A robot's camera head needs a post on the deck, 3,000 a year. Datum is the head's tilt axis, which runs across the robot, 48 above the deck; y is rearward.

The deck starts at y = 3 and has M2.5 threads at x = ±12, y = 19. From y = 12 back, a circuit board covers the deck with 4 mm of room below it. Screw heads are 0.9 high. A 16 mm wide ribbon hangs down behind the post, from y = 9 back.

The head has two ears, 31 over their outsides, rounded to 4 mm about the axis. A thumb screw enters each from outside. It has a 3 mm pivot shoulder 0.6 long and a 5 mm head, and pulls the two parts together to hold the tilt. The head must swing from level to 30 degrees down. People lift the robot by the camera: allow 20 N at the axis.

20 N at 48 mm is 960 N mm at the deck. I fold the post from 1.5 mm 5052-H32. The weakest section is the foot across its two screw holes, 34.6 mm wide: 960 / 13 = 74 MPa, against a yield of about 190.

The foot is 40 x 19 mm and runs back under the circuit board. With screw heads it is 2.4 mm high in the 4 mm available. The post narrows from 40 mm to 28.5 mm, since the bending moment falls toward the top.

Two ears, 10 mm high, fold forward round the head's ears. They are 31.5 mm apart inside, so the head enters with 0.25 mm a side, and the thumb screws spring that gap shut. Their edges are broken by 0.3 mm to lead the head in. The post's face lies 6 mm behind the axis, 2 mm clear of the turning ears. The 3.1 mm pivot holes are drilled after folding, so that they line up.

The part in FreeCAD (millimetres):

```python
"""Camera upright. z = 0 is the deck; the tilt axis lies at y = -45, z = 48. PIVOT_Z counts from the floor."""

import math
import FreeCAD as App
import Part
from FreeCAD import Vector

T = 1.5  # sheet thickness
BEND_R = 1.5
OUT_R = BEND_R + T
CLEAR_M25 = 2.7
EDGE_BREAK = 0.3
BOX_H = 34
CLEARANCE = 15.5  # floor to bottom plate
BOX_Z = CLEARANCE + T
DECK_Z = BOX_Z + BOX_H
UPRIGHT_Y, FOOT_W, FOOT_L, FOOT_R = -39, 40, 19, 3
FOOT_SCREWS = [(-12, -26), (12, -26)]
NECK_W, TAPER_FROM, TAPER_TO, TAPER_R = 28.5, 6, 37, 83
PIVOT_Y, PIVOT_Z, EAR_H = -45, 99, 10
EAR_X = NECK_W / 2 + BEND_R  # inside its ears
PIVOT_HOLE = 3.1


def round_edges(box, r, y, z):
    """Fillet the edges whose middle lies at this y and z."""
    edges = [e for e in box.Edges
             if abs(e.CenterOfMass.y - y) < 1e-6 and abs(e.CenterOfMass.z - z) < 1e-6]
    return box.makeFillet(r, edges)


def ear_end(x, r, pivot):
    """An ear's round end, from x to x + T, with both faces deburred."""
    y, z = pivot
    section = [
        (x, z),
        (x, z + r - EDGE_BREAK),
        (x + EDGE_BREAK, z + r),
        (x + T - EDGE_BREAK, z + r),
        (x + T, z + r - EDGE_BREAK),
        (x + T, z),
        (x, z),
    ]
    face = Part.Face(Part.makePolygon([Vector(px, y, pz) for px, pz in section]))
    return face.revolve(Vector(0, y, z), Vector(1, 0, 0), 180)


def ears(half_inside, back, height, pivot):
    """Two ears folded from a plate whose outer face is at y = back, toward -y, and rounded about pivot (y, z). Their broken edges lead the head's ears in between them."""
    y, z = pivot
    half_outside = half_inside + T
    outer = Part.makeBox(2 * half_outside, back - y, height,
                         Vector(-half_outside, y, z - height / 2))
    inner = Part.makeBox(2 * half_inside, back - T - y, height,
                         Vector(-half_inside, y, z - height / 2))
    pair = round_edges(outer, OUT_R, back, z).cut(round_edges(inner, BEND_R, back - T, z))
    ends = [ear_end(x, height / 2, pivot) for x in (-half_outside, half_inside)]
    return pair.multiFuse(ends).removeSplitter()


pivot_z = PIVOT_Z - DECK_Z
top = pivot_z + EAR_H / 2

# foot and post
outer = Part.makeBox(FOOT_W, FOOT_L, top, Vector(-FOOT_W / 2, UPRIGHT_Y, 0))
inner = Part.makeBox(FOOT_W, FOOT_L, top, Vector(-FOOT_W / 2, UPRIGHT_Y + T, T))
upright = round_edges(outer, OUT_R, UPRIGHT_Y, 0).cut(
    round_edges(inner, BEND_R, UPRIGHT_Y + T, T))

# the waist
start = Vector(FOOT_W / 2, 0, TAPER_FROM)
end = Vector(NECK_W / 2, 0, TAPER_TO)
chord = end - start
sagitta = TAPER_R - math.sqrt(TAPER_R**2 - (chord.Length / 2) ** 2)
inward = Vector(-chord.z, 0, chord.x).normalize()
middle = (start + end) * 0.5 + inward * sagitta
taper = Part.Arc(start, middle, end).toShape()
sides = Part.makePolygon([end, Vector(NECK_W / 2, 0, top), Vector(FOOT_W / 2, 0, top), start])
waist = Part.Face(Part.Wire([taper] + sides.Edges)).extrude(Vector(0, UPRIGHT_Y, 0))
upright = upright.cut(waist).cut(waist.mirror(Vector(0, 0, 0), Vector(1, 0, 0)))
upright = upright.removeSplitter()

corners = [e for e in upright.Edges
           if abs(e.CenterOfMass.y - (UPRIGHT_Y + FOOT_L)) < 1e-6 and abs(e.Length - T) < 1e-6]
upright = upright.makeFillet(FOOT_R, corners)

upright = upright.fuse(ears(EAR_X, UPRIGHT_Y + T, EAR_H, (PIVOT_Y, pivot_z))).removeSplitter()
for x, y in FOOT_SCREWS:
    upright = upright.cut(Part.makeCylinder(CLEAR_M25 / 2, T, Vector(x, y, 0)))
upright = upright.cut(Part.makeCylinder(
    PIVOT_HOLE / 2, FOOT_W, Vector(-FOOT_W / 2, PIVOT_Y, pivot_z), Vector(1, 0, 0)))

result = upright
Part.show(result)
```
